Background: a carer closes an exercise glove at the wrist with one pull on this strap.

Requirements:
- It is sewn to a flap under the wrist. The flap's outside is a 10 mm flat that runs into a curve of 28.5 mm radius on the thumb's side, and it is 49 mm wide along the arm from the wrist seam.
- It runs up the thumb's side to the back of the wrist.
- A hook patch, 27 mm wide and 1.5 mm thick, is sewn under it, from 11 to 38 mm from the wrist seam and from 126 to 162 degrees round the curve, counted from the flat. It grips the cuff below.
- The end must be easy to find and lift.
- The load is a firm pull by hand, many times a day.
- Sweat and wiping must not harm it.
- Yearly number: 20,000.

A strap that is pulled by hand every day should be thick enough to grip and still roll round a wrist. I use 2 mm knit-faced neoprene, die-cut flat.

It begins with 8 mm on the flat under the wrist, follows the curve for 170 degrees and ends with 2 mm straight. The hook patch stops at 162 degrees, so about 6 mm of strap stays loose beyond it. That is the tab to lift. If the hooks reached the end, there would be nothing to get a finger under.

The strap is 39 mm wide and lies from 3 to 42 mm from the wrist seam. It covers the 27 mm patch with 4 mm to spare on the elbow's side and 8 mm on the hand's side, so no hooks show at the edges to scratch or catch wool. It also stays inside the flap's 49 mm. Both free corners are rounded to 5 mm. The blank is about 98 x 39 mm.

The part in OpenSCAD (millimetres):

```openscad
// Wrist strap.

$fn = 96;

CLOTH = 2;
LOOP_CLOTH = 1.5;  // the black body, cuff and flaps
CUFF_R = 27;
CUFF_FLAT = 10;
WRIST_STRAP_W = 39;
WRIST_STRAP_X = -3;
WRIST_STRAP_ENDS = [8, 2];
STRAP_CORNER = 5;
WRIST_STRAP_WRAP = 170;

eps = 0.01;
start = -90;
end = start + WRIST_STRAP_WRAP;
radius = CUFF_R + LOOP_CLOTH;
sides = [WRIST_STRAP_X - WRIST_STRAP_W, WRIST_STRAP_X];

function polar(r, a) = r * [cos(a), sin(a)];

// One face of the strip, from under the thumb's side upward.
function strip_line(r) = concat(
    [polar(r, start) - polar(WRIST_STRAP_ENDS[0], start + 90)],
    [for (a = [start : 1 : end]) polar(r, a)],
    [polar(r, end) + polar(WRIST_STRAP_ENDS[1], end + 90)]
);

function reversed(p) = [for (i = [len(p) - 1 : -1 : 0]) p[i]];

// A strip round the wrist from x0 to x1.
module wrapped(radius, thick, x0, x1) {
    translate([x0, 0, 0])
        rotate([90, 0, 90])
            linear_extrude(x1 - x0)
                polygon(concat(strip_line(radius + thick), reversed(strip_line(radius))));
}

// The waste outside a rounded corner at the origin, with the strip towards +x and -y.
module corner_waste(r) {
    difference() {
        translate([-eps, -r]) square(r + eps);
        translate([r, -r]) circle(r);
    }
}

translate([0, CUFF_FLAT / 2, 0])
    difference() {
        wrapped(radius, CLOTH, sides[0], sides[1]);

        // rounded corners at the upper end
        rotate([end, 0, 0])
            translate([0, radius + CLOTH + 1, WRIST_STRAP_ENDS[1]])
                rotate([90, 0, 0])
                    linear_extrude(CLOTH + 2) {
                        translate([sides[0], 0]) corner_waste(STRAP_CORNER);
                        translate([sides[1], 0]) mirror([1, 0]) corner_waste(STRAP_CORNER);
                    }
    }
```
